This gear drives the output of a micro servo and carries 50 mN m when the motor stalls. It turns loose on a 1 mm hardened pin; both neighbours share an axis 5.6 mm away. Heights are from the top of the gear below it on the pin. The driver has 10 teeth of module 0.25 (shift 0.85, tip diameter 3.3 mm), full up to 1.55 mm, and must turn 3.3 times as fast. The output wheel has 23 teeth of module 0.35 (shift 0.58, tip diameter 9.14 mm), lies from 1.85 to 5.05 mm and must turn 3.29 times slower. A roof at 2.15 mm covers all but the space near the pin and the output, and a fixed thrust face stands at 5.55 mm. Air may be dry or damp; the yearly number is 200,000.

Two very different meshes share one pin: 33 teeth of module 0.25 below, and seven of module 0.35 above. The wheel is 1.5 mm wide, which ends 0.3 mm under the output wheel. The pinion carries on to 0.05 mm below the thrust face, so the gear is 5.45 mm long and the output wheel meets full teeth over its whole 3.2 mm.

Seven teeth need a shift of +0.65 against undercut. The force on them is 50 / 1.31 = 38 N, and I estimate 72 MPa at the pinion's roots and 78 at the wheel's. Plain nylon yields at 50 MPa when damp, so I use nylon with 30% glass, which breaks at 110. The pinion's rim is 0.47 mm thick and leans on the steel pin, with 0.03 mm of play. It is injection moulded in one shot through three gates, sunk 0.25 mm in the underside so that their stubs do not stand out.

The part in CadQuery (millimetres):

```python
"""Third gear. z = 0 is its underside, 0.05 mm above the top of the gear below it, from which the brief measures.

WELL, the TOWER heights and the names that end in _Z are measured from the servo's underside.
"""

import math
import cadquery as cq

WALL = 1.0
LEAD_IN = 0.2
WELL = 15.3
TOWER_TOP = 24.7
TOWER_CEILING = TOWER_TOP - WALL
AXES_APART = 5.6  # gear pin and output
STAGE_3 = (0.25, AXES_APART, (10, 0.85, 3.3), (33, 0.15, 8.92))
STAGE_4 = (0.35, AXES_APART, (7, 0.65, 3.45), (23, 0.58, 9.14))
PRESSURE_ANGLE = 20
TOOTH_THINNING, ROOT_ROUND = 0.05, 0.35  # in modules: taken off each tooth, and the height of the round root
TIP_CLEARANCE, TOOTH_LEAD_IN = 0.05, 0.25
END_PLAY = 0.05  # at each thrust face, three to a stack
WHEEL_GAP, DECK_GAP = 0.3, 0.2  # between wheels that overlap, and under the first: more than they can float and tilt
FACE_1 = 0.6
FACE_2 = 1.0
FACE_3 = 1.5
GEAR_1_Z = WELL + DECK_GAP
GEAR_2_Z = GEAR_1_Z + FACE_1 + WHEEL_GAP
GEAR_3_Z = GEAR_2_Z + FACE_2 + WHEEL_GAP
RUN_FIT = 0.03
GATES, GATE_R, GATE_WELL_D, GATE_WELL_DEPTH = 3, 3.1, 0.9, 0.25  # wells that sink the gates' stubs
PIN_D = 1.0
PIN_BOSS_H = 0.5  # under the lesser tower's roof, round the pin's upper end
PIN_BOSS_Z = TOWER_CEILING - PIN_BOSS_H


def polar(radius, degrees):
    return radius * math.cos(math.radians(degrees)), radius * math.sin(math.radians(degrees))


GATE_PLACES = [polar(GATE_R, 360 * k / GATES) for k in range(GATES)]


def gear_outline(module, centres, gear, mate, first_tooth):
    """Involute spur teeth with round roots that clear the mate's tips; one tooth is centred on the angle first_tooth."""
    teeth, shift, tip_d = gear
    alpha = math.radians(PRESSURE_ANGLE)
    base_r = module * teeth / 2 * math.cos(alpha)
    tip_r = tip_d / 2
    root_r = centres - mate[2] / 2 - TIP_CLEARANCE
    foot_r = root_r + ROOT_ROUND * module
    start_r = max(base_r, foot_r)
    half_at_base = (math.pi / 2 + 2 * shift * math.tan(alpha) - TOOTH_THINNING) / teeth + math.tan(alpha) - alpha

    def half_angle(radius):
        roll = math.acos(min(base_r / radius, 1))
        return math.degrees(half_at_base - math.tan(roll) + roll)

    radii = [start_r + (tip_r - start_r) * share for share in (0, 0.15, 0.4, 0.7, 1)]
    pitch, foot = 360 / teeth, half_angle(start_r)
    outline = cq.Workplane("XY").moveTo(*polar(start_r, first_tooth - foot))
    for k in range(teeth):
        mid = first_tooth + k * pitch
        rising = [polar(r, mid - half_angle(r)) for r in radii]
        falling = [polar(r, mid + half_angle(r)) for r in reversed(radii)]
        outline = (
            outline.spline(rising[1:], includeCurrent=True)
            .threePointArc(polar(tip_r, mid), falling[0])
            .spline(falling[1:], includeCurrent=True)
        )
        if start_r > foot_r:
            outline = outline.lineTo(*polar(foot_r, mid + foot))
        outline = outline.threePointArc(polar(root_r, mid + pitch / 2), polar(foot_r, mid + pitch - foot))
        if start_r > foot_r:
            outline = outline.lineTo(*polar(start_r, mid + pitch - foot))
    return outline.close()


def pinion_outline(stage, mate_at):
    """The stage's pinion, with a tooth toward its wheel."""
    module, centres, pinion, wheel = stage
    return gear_outline(module, centres, pinion, wheel, mate_at)


def wheel_outline(stage, mate_at):
    """The stage's wheel, with a gap toward its pinion."""
    module, centres, pinion, wheel = stage
    return gear_outline(module, centres, wheel, pinion, mate_at + 180 / wheel[0])


face = FACE_3
height = PIN_BOSS_Z - END_PLAY - GEAR_3_Z
bore = PIN_D + RUN_FIT
tip_r = STAGE_4[2][2] / 2

wheel = wheel_outline(STAGE_3, 0).extrude(face)
pinion = pinion_outline(STAGE_4, 0).extrude(height)

# lead-in on the pinion's teeth, above the mesh
lead_in = (
    cq.Workplane("XZ")
    .polyline([
        (tip_r - 2 * TOOTH_LEAD_IN, height + TOOTH_LEAD_IN),
        (tip_r + TOOTH_LEAD_IN, height - 2 * TOOTH_LEAD_IN),
        (tip_r + TOOTH_LEAD_IN, height + TOOTH_LEAD_IN),
    ])
    .close()
    .revolve(360, (0, 0, 0), (0, 1, 0))
)
gate_wells = cq.Workplane("XY").pushPoints(GATE_PLACES).circle(GATE_WELL_D / 2).extrude(GATE_WELL_DEPTH)

result = (
    wheel.union(pinion)
    .cut(lead_in)
    .faces("<Z")
    .workplane(origin=(0, 0, 0))
    .cskHole(bore, bore + 2 * LEAD_IN, 90)
    .cut(gate_wells)
)
```
